Each arm of a spraying quadcopter is held at its root between two decks. This part is one half of the holder; an identical half faces it across the arm.

- Datum: the arm's axis, at the middle of the holder. The decks' inner faces lie 30 mm above and below it.
- The arm's root is 44 mm in diameter. A 4.2 mm hole crosses it vertically at the datum, through 3.5 mm of wall; leads run inside and must not be touched.
- Both decks have holes for M5 bolts at the corners of a 56 mm square, centred on the datum and aligned with the arm.
- The arm must neither turn nor slide.
- Worst load: 240 N of thrust, 855 mm out along the longest arm, so 205 N m if nothing else supports it.
- A beam stands 36 mm to one side of the axis.
- Exposed to pesticide and washing. Yearly need: 24,000.

At 24,000 a year a die-casting tool pays, and it gives saddle, ribs, pin and bolt holes in one shot. The alloy is A380, painted against the chemicals.

The half is 80 mm long and 68 mm wide, which clears the beam by 2 mm. It fills the space from the arm to the deck, so the through bolts squeeze decks, clamps and arm as one stack. Each half stops 0.2 mm short of the middle; the bolts therefore grip the arm before the halves can meet.

The 205 N m becomes a couple over 56 mm, about 1,830 N on each of two bolts. Bosses and two cross ribs lead this into a 3.5 mm saddle wall, and a rib along the top stiffens it.

A cast pin of about 4.1 mm enters the arm's cross hole and stops turning and sliding. It reaches 3.3 mm in, just short of the leads. The bolt holes taper from mid-height both ways, so cores can draw from either side.

The model, in FreeCAD:

```python
"""Arm clamp."""

import math

import FreeCAD as App
import Part
from FreeCAD import Vector

DRAFT = 1.5
BEAM_H = 60
ARM_SLEEVE_D = 44
ARM_PIN_D = 4.2
CLAMP_PIN_L = 3.3
CLAMP_L, CLAMP_W, CLAMP_BOLTS, CLAMP_WALL = 80, 68, 28, 3.5
CLAMP_GAP = 0.2
CLEAR = {2.9: 3.2, 3: 3.4, 3.5: 3.9, 4: 4.5, 5: 5.5, 12: 12.2}


def lean(height, angle=DRAFT):
    """What a wall of this height moves in by its draft."""
    return abs(height) * math.tan(math.radians(angle))


def paired(points):
    return [(x, side * y) for x, y in points for side in (-1, 1)]


def rectangle(x0, x1, y0, y1, z, radius=0):
    """A rectangular wire at height z, with round corners if radius is given."""
    if not radius:
        corners = [(x0, y0), (x1, y0), (x1, y1), (x0, y1), (x0, y0)]
        return Part.makePolygon([Vector(x, y, z) for x, y in corners])
    centres = [
        (x1 - radius, y1 - radius, 0),
        (x0 + radius, y1 - radius, 90),
        (x0 + radius, y0 + radius, 180),
        (x1 - radius, y0 + radius, 270),
    ]
    arcs = [Part.makeCircle(radius, Vector(x, y, z), Vector(0, 0, 1), a, a + 90) for x, y, a in centres]
    edges = []
    for arc, following in zip(arcs, arcs[1:] + arcs[:1]):
        start = arc.valueAt(arc.LastParameter)
        end = following.valueAt(following.FirstParameter)
        edges += [arc, Part.makeLine(start, end)]
    return Part.Wire(edges)


def pad(x0, x1, y0, y1, z0, z1, radius=0, taper=DRAFT):
    """A rectangular block from z0 to z1 that narrows on the way."""
    d = lean(z1 - z0, taper)
    low = rectangle(x0, x1, y0, y1, z0, radius)
    high = rectangle(x0 + d, x1 - d, y0 + d, y1 - d, z1, radius - d if radius else 0)
    return Part.makeLoft([low, high], True, True)


def post(d, z0, z1, at=((0, 0),), taper=DRAFT):
    """Round bosses of diameter d at z0; they narrow toward z1, or widen if taper is negative."""
    tip = d / 2 - lean(z1 - z0, taper)
    direction = Vector(0, 0, math.copysign(1, z1 - z0))
    return [Part.makeCone(d / 2, tip, abs(z1 - z0), Vector(x, y, z0), direction) for x, y in at]


def square(half):
    return paired([(-half, half), (half, half)])


def clamp_blank():
    """Half of an arm's root clamp, as it leaves the die: a ribbed saddle."""
    top, r, half = BEAM_H / 2, ARM_SLEEVE_D / 2, CLAMP_L / 2
    start, along = Vector(-half, 0, 0), Vector(1, 0, 0)

    clamp = Part.makeCylinder(r + CLAMP_WALL, CLAMP_L, start, along)
    parts = [
        Part.makeBox(CLAMP_L, CLAMP_W, CLAMP_WALL, Vector(-half, -CLAMP_W / 2, CLAMP_GAP)),
        pad(-half + 2, half - 2, -2, 2, r, top, taper=2),
    ]
    for x in (-CLAMP_BOLTS, CLAMP_BOLTS):
        parts.append(pad(x - 2.4, x + 2.4, -CLAMP_BOLTS, CLAMP_BOLTS, CLAMP_GAP, top, taper=1.5))
    parts += post(11.4, CLAMP_GAP, top, square(CLAMP_BOLTS), 1.5)
    clamp = clamp.multiFuse(parts).removeSplitter()

    clamp = clamp.common(pad(-half, half, -CLAMP_W / 2, CLAMP_W / 2, CLAMP_GAP, top, 3, 1.5))
    clamp = clamp.cut(Part.makeCylinder(r, CLAMP_L, start, along))
    clamp = clamp.multiFuse(post(ARM_PIN_D - 0.05, r + 0.5, r - CLAMP_PIN_L, taper=1.5)).removeSplitter()

    for z0, z1 in ((top / 2, top), (top / 2, CLAMP_GAP)):
        for hole in post(CLEAR[5], z0, z1, square(CLAMP_BOLTS), -2):
            clamp = clamp.cut(hole)
    return clamp.removeSplitter()


result = clamp_blank()
Part.show(result)
```
